- Holds a sensor on a satellite's outer face so that it looks out at 45° to that face.
- Two kinds of sensor share it: a star tracker (2 kg, flange 116 mm square) and a particle detector (3 kg, centred 30 mm above its flange). Both have four M5 clearance holes on a 100 mm square.
- The tracker's cable leaves from the middle of its back and needs a way down.
- Mounting face: honeycomb, with M5 inserts where wanted, good for 0.8 kN of pull each.
- Room on the face: a blanket opening of 236 × 142 mm.
- Load: 15 g in any direction.
- Vacuum, sun and shade.
- Six are needed a year.

Six a year, with an angle as the main demand, suit a bent sheet: 6.35 mm 5052-H32, 130 mm wide, with two feet, a short leg, a sloping top and a long leg. The brake sets the 45°, and nothing is welded.

The top is 190 mm long. Its sharp bend uses 10 × tan 67.5° = 24 mm, which leaves 71 mm of flat from the middle, and the tracker's flange needs 58. A 60 mm window lets the cable out, and the 70 mm short leg gives it room to turn.

The short leg is far stiffer than the long one, so it takes nearly all of a sideways load. Detector and bracket together make 620 N; over 70 mm that is 43 N m, or 50 MPa, with yield at 160.

The foot screws stand 200 mm apart one way and 100 mm the other, so the worst screw pulls about 520 N, and an insert holds 800. The feet measure 224 × 130 mm and fit the opening.

CAD program (FreeCAD, mm):

```python
"""Tracker bracket."""

import math
import FreeCAD as App
import Part
from FreeCAD import Vector

CLEAR = {3: 3.4, 4: 4.5, 5: 5.5, 6: 6.6}
HEAVY = 6.35
HEAVY_BEND = 10
TRACKER_TILT = 45
TRACKER_BOLTS = 50
CENTRE = [(0, 0)]


def polar(radius, angle):
    return radius * math.cos(math.radians(angle)), radius * math.sin(math.radians(angle))


def corners_at(x, y):
    return [(-x, -y), (x, -y), (x, y), (-x, y)]


def rounded(corners, radii):
    """Face inside the closed outline through corners, the first of which stays sharp."""
    edges = []
    last = corners[0]
    following = corners[1:] + corners[:1]
    for a, p, b, r in zip(corners, following, corners[2:] + corners[:2], radii[1:] + radii[:1]):
        if r == 0:
            edges.append(Part.makeLine(last, p))
            last = p
            continue
        u = (p - a).normalize()
        v = (b - p).normalize()
        half = u.getAngle(v) / 2
        start = p - u * (r * math.tan(half))
        end = p + v * (r * math.tan(half))
        middle = p + (v - u).normalize() * (r / math.cos(half) - r)
        edges.append(Part.makeLine(last, start))
        edges.append(Part.Arc(start, middle, end).toShape())
        last = end
    return Part.Face(Part.Wire(edges))


def folded(corners, thickness, radius):
    """The section of a bent sheet, which lies to the left of the open line through corners."""
    line = [Vector(x, 0, z) for x, z in corners]
    ways = [(b - a).normalize() for a, b in zip(line, line[1:])]
    left = [p + (u + v).cross(Vector(0, 1, 0)) * (thickness / (1 + u.dot(v)))
            for p, u, v in zip(line, ways[:1] + ways, ways + ways[-1:])]
    line_radii, left_radii = [0], [0]
    for u, v in zip(ways, ways[1:]):
        turns_left = u.cross(v).y < 0
        line_radii.append(radius + thickness if turns_left else radius)
        left_radii.append(radius if turns_left else radius + thickness)
    line_radii.append(0)
    left_radii.append(0)
    return rounded(line + left[::-1], line_radii + left_radii[::-1])


def bore(part, d, z0, z1, spots=CENTRE, on=App.Placement()):
    tools = [Part.makeCylinder(d / 2, z1 - z0, Vector(x, y, z0)).transformed(on.toMatrix()) for x, y in spots]
    return part.cut(tools)


def wedge_line(length, tilt, low):
    """Underside of a bracket whose sloping top is length long: foot, short leg, top, long leg, foot."""
    run, rise = polar(length, tilt)
    return [(-run / 2 - 45, 0), (-run / 2, 0), (-run / 2, low), (run / 2, low + rise), (run / 2, 0), (run / 2 + 45, 0)]


def wedge_top(length, tilt, low):
    middle = Vector(0, 0, low + polar(length, tilt)[1] / 2)
    turn = App.Rotation(Vector(0, 1, 0), -tilt)
    return App.Placement(middle + turn.multVec(Vector(0, 0, HEAVY)), turn)


def wedge_feet(length, tilt, width):
    return corners_at(polar(length, tilt)[0] / 2 + 33, width / 2 - 15)


def wedge(length, tilt, low, width, bolts, window):
    section = folded(wedge_line(length, tilt, low), HEAVY, HEAVY_BEND)
    part = section.translated(Vector(0, -width / 2, 0)).extrude(Vector(0, width, 0))
    top = wedge_top(length, tilt, low)
    part = bore(part, window, -HEAVY - 1, 1, on=top)
    part = bore(part, 5, -HEAVY - 1, 1, corners_at(bolts, bolts), top)
    part = bore(part, CLEAR[5], -1, HEAVY + 1, wedge_feet(length, tilt, width))
    return part


TRACKER_WEDGE = (190, TRACKER_TILT, 70)
TRACKER_WEDGE_W = 130

result = wedge(*TRACKER_WEDGE, TRACKER_WEDGE_W, TRACKER_BOLTS, 60)
Part.show(result)
```
